Two are needed a year, one for each end of an open timing belt that pulls a carriage.

- Belt: GT2, 2 mm pitch, 6 mm wide; body 0.63 mm thick, teeth 0.7 mm high. Its back lies on the tower, teeth toward this part.
- Tower: flat face, 34 mm along the belt, with 10 mm of height on either side of the belt's middle.
- Screws: two M3 x 8 into threaded inserts, one above and one below the belt, 12 mm apart.
- The belt's other run passes 12 mm in front of the tower's face, and the 3 mm screw heads must clear it.
- Pull: 25 N steady, 46 N peak, along the belt.
- The belt is tensioned by sliding its idler; the clamp is opened only to fit or change the belt.

Friction alone would depend on how hard the screws are tightened, so the teeth carry the pull. The clamp has 15 full tooth grooves at 2 mm pitch, with a part groove open at each end. At 46 N each tooth takes about 3 N.

The belt lies in a channel 6.6 mm wide and only 0.4 mm deep. Its 0.63 mm body is therefore squeezed by about a third before the clamp meets the tower, which keeps the teeth from climbing out. The channel fits between the two screw holes with 1 mm to spare on each side.

The plate is 34 x 20 x 4 mm. With screw heads it stands 7 mm off the tower, 5 mm short of the other run. It is printed solid in PETG, on its back with the grooves upward, in 0.1 mm layers, because the channel is only 0.4 mm deep.

The model, in FreeCAD:

```python
"""Belt clamp. Its grooves take the teeth of a GT2 belt"""

import FreeCAD as App
import Part
from FreeCAD import Vector

CLEAR = {2.2: 2.6, 2.9: 3.4, 3: 3.4, 5: 5.5, 8: 8.2}
PITCH = 2
BELT_W = 6
TOOTH_ROOT = 1.2
GROOVE_H = 0.75
TOWER_L = 34
TOWER_CORNER = 4
CLAMP_H = 20
CLAMP_T = 4
CLAMP_SCREWS = 12
CLAMP_GRIP = 0.4  # squeezes the belt's back by a third


def box_on_base(length, width, height, x=0):
    """Box centred on (x, 0), standing on z = 0"""
    return Part.makeBox(length, width, height, Vector(x - length / 2, -width / 2, 0))


clamp = box_on_base(TOWER_L, CLAMP_H, CLAMP_T)
corners = [e for e in clamp.Edges if e.BoundBox.ZLength > CLAMP_T / 2]
clamp = clamp.makeFillet(TOWER_CORNER, corners)

for y in (-CLAMP_SCREWS / 2, CLAMP_SCREWS / 2):
    clamp = clamp.cut(Part.makeCylinder(CLEAR[3] / 2, CLAMP_T, Vector(0, y, 0)))

clamp = clamp.cut(box_on_base(TOWER_L, BELT_W + 0.6, CLAMP_GRIP))

grooves = TOWER_L // PITCH - 2
for i in range(grooves):
    x = (i - (grooves - 1) / 2) * PITCH
    clamp = clamp.cut(box_on_base(TOOTH_ROOT, BELT_W + 0.6, CLAMP_GRIP + GROOVE_H, x))
for x in (-TOWER_L / 2, TOWER_L / 2):
    clamp = clamp.cut(box_on_base(PITCH + TOOTH_ROOT, BELT_W + 0.6, CLAMP_GRIP + GROOVE_H, x))

result = clamp.removeSplitter()
Part.show(result)
```
